Inside the rigid wing of a sailing drone, a spar carries the side load down to a turning foot. The wing's skins carry the twist.

Heights count up from the spar's lower end.

- Foot: a round socket, 60.5 mm bore and 72 mm deep, in which the spar is bonded. One M8 bolt crosses it at 40 mm.
- Plastic ribs slide on the spar through 60.6 mm holes. The lowest is at 100 mm; the top face of the highest is at 1151 mm.
- The wing's closed head is at 1397 mm.
- Wing force: 400 N in the working wind, reversing at every tack, and 955 N in a gale. Both act at 637 mm.
- Salt air, with some condensation inside the wing.
- 12 a year.

The worst section is the mouth of the socket, 565 mm below the force. The gale bends it with 955 x 0.565 = 540 N m, the working wind with 226 N m.

Socket and ribs ask for a 60 mm tube, so the wall is what I choose. In 6061-T6 a 3 mm wall gives 74 MPa in the gale and 31 MPa in daily use. A 2 mm wall would hold too, at 106 MPa, and save 0.55 kg; I keep 3 mm as a margin against fatigue and corrosion. The 3 mm tube bends about 4 mm at the force's height in the gale, which the sliding ribs follow.

I saw it from drawn tube to 1180 mm, which puts its end 29 mm above the highest rib, so no rib can slip off. The only machining is a 9 mm cross hole at 40 mm. It lies inside the socket, below the section that bends most. The tube is anodised.

The model, in build123d:

```python
"""Mast."""

import math
from collections import namedtuple
from functools import cache
from build123d import *

AFT = (0, 1, 0)
PITCH = {3: 0.5, 4: 0.7, 5: 0.8, 6: 1, 8: 1.25, 10: 1.5, 12: 1.5, 16: 1.5}  # M12 and M16 are gland threads
CLEAR = {3: 3.4, 4: 4.5, 5: 5.5, 6: 6.6, 8: 9, 10: 11, 16: 16.5}
Drill = namedtuple("Drill", "at along d depth thread reamed")  # thread: the tapped depth, with d its major diameter


def holes(points, along, d, depth, thread=0, reamed=False):
    return [Drill(tuple(p), tuple(along), d, depth, thread, reamed) for p in points]


HUB_Z = 1708
MAST_FOOT_Z = HUB_Z + 14
MAST_D = 60
MAST_WALL = 3
MAST_TOP = 2960
MAST_Z, MAST_BOLT_Z = MAST_FOOT_Z + 58, 40
MAST_HOLES = holes([(0, -MAST_D / 2, MAST_BOLT_Z)], AFT, CLEAR[8], MAST_D + 2)


def broken(profile):
    """The points of a turned profile, with its chamfers."""
    points = []
    for k, corner in enumerate(profile):
        here = Vector(corner[:2])
        if len(corner) == 2:
            points.append(tuple(corner))
            continue
        for other in (profile[k - 1], profile[(k + 1) % len(profile)]):
            points.append(tuple(here + (Vector(other[:2]) - here).normalized() * corner[2])[:2])
    return points


def half_section(profile):
    """The sketch that is revolved about Z."""
    return Plane.XZ * Face(Wire.make_polygon(broken(profile)))


def drill(features, clean=True):
    """Cuts drilled, reamed and tapped holes from the part that is being built."""
    cutters = []
    for h in features:
        core = (h.d - PITCH[h.d] if h.thread else h.d) / 2
        point = 0 if h.d > 25 else core / math.tan(math.radians(59))
        steps = [(h.d / 2, 0), (h.d / 2, h.thread), (core, h.thread)] if h.thread else [(core, 0)]
        cutters.append(Plane(h.at, z_dir=h.along) * Solid.revolve(half_section([(0, 0), *steps, (core, h.depth), (0, h.depth + point)]), 360, Axis.Z))
    if cutters:
        add(cutters, mode=Mode.SUBTRACT, clean=clean)


def tube(d, wall, length, features=()):
    with BuildPart() as p:
        with BuildSketch():
            Circle(d / 2)
            Circle(d / 2 - wall, mode=Mode.SUBTRACT)
        extrude(amount=length)
        drill(features)
    return p.part


@cache
def make_mast():
    return tube(MAST_D, MAST_WALL, MAST_TOP - MAST_Z, MAST_HOLES)


result = make_mast()
```
